Turning this screw with a 0.8 x 4 mm screwdriver at up to 1 N m closes a wire terminal: its tip pushes on a fixed brass tongue 3 mm wide while its thread draws up a steel cage, with about 1,670 N between them. All heights are from the tongue's top. The cage has 2.47 mm of M3 x 0.5 thread, which begins at 0.15 mm when open and 3 mm higher when shut; a plastic cap with a 4.2 mm access hole lies at 9 mm and must keep the screw in, pads 5.4 mm apart stand beside the head, and 3.3 million screws are wanted a year.

The screw works in compression and never clamps under its head, so the head only has to take the driver and stay beneath the cap. At 5 mm across it can't leave through the 4.2 mm hole, and it runs between the pads with 0.2 mm a side.

Overall length is 8.8 mm, which leaves 0.2 mm of end play under the cap. The thread runs 6.6 mm up from the tip. With the cage shut its top is at 5.6 mm, so two turns remain.

The tip is a flat 2.3 mm across, and it presses on the brass with 1,670 / 4.15 = 400 MPa; a pointed tip would dig in. The slot is 0.9 mm wide and 0.9 mm deep in a 1.7 mm head, which leaves 0.8 mm of steel below it.

At millions a year I head it cold from 23MnB4 wire and roll the thread. Then it is hardened to class 10.9, zinc plated and baked against hydrogen embrittlement.

CAD program (build123d, mm):

```python
"""Terminal screw. Slotted, with a flat point; it keeps its height within 0.2 between the tongue and the cap"""

from build123d import *

THREAD = 3
SHANK = 7.1
POINT = 2.3
HEAD = 5
HEAD_HEIGHT = 1.7
HEAD_ROUND = 0.2
DRIVE = 0.9
DRIVE_DEPTH = 0.9

with BuildPart() as screw:
    with BuildSketch(Plane.XZ) as half:
        Polygon((0, 0), (POINT / 2, 0), (THREAD / 2, (THREAD - POINT) / 2), (THREAD / 2, SHANK),
                (HEAD / 2, SHANK), (HEAD / 2, SHANK + HEAD_HEIGHT), (0, SHANK + HEAD_HEIGHT), align=None)
        fillet(half.vertices().filter_by(lambda corner: corner.X > 0 and corner.Y > SHANK / 2), HEAD_ROUND)
    revolve(axis=Axis.Z)
    with Locations((0, 0, SHANK + HEAD_HEIGHT)):
        Box(HEAD + 1, DRIVE, 2 * DRIVE_DEPTH, mode=Mode.SUBTRACT)

result = screw.part
```
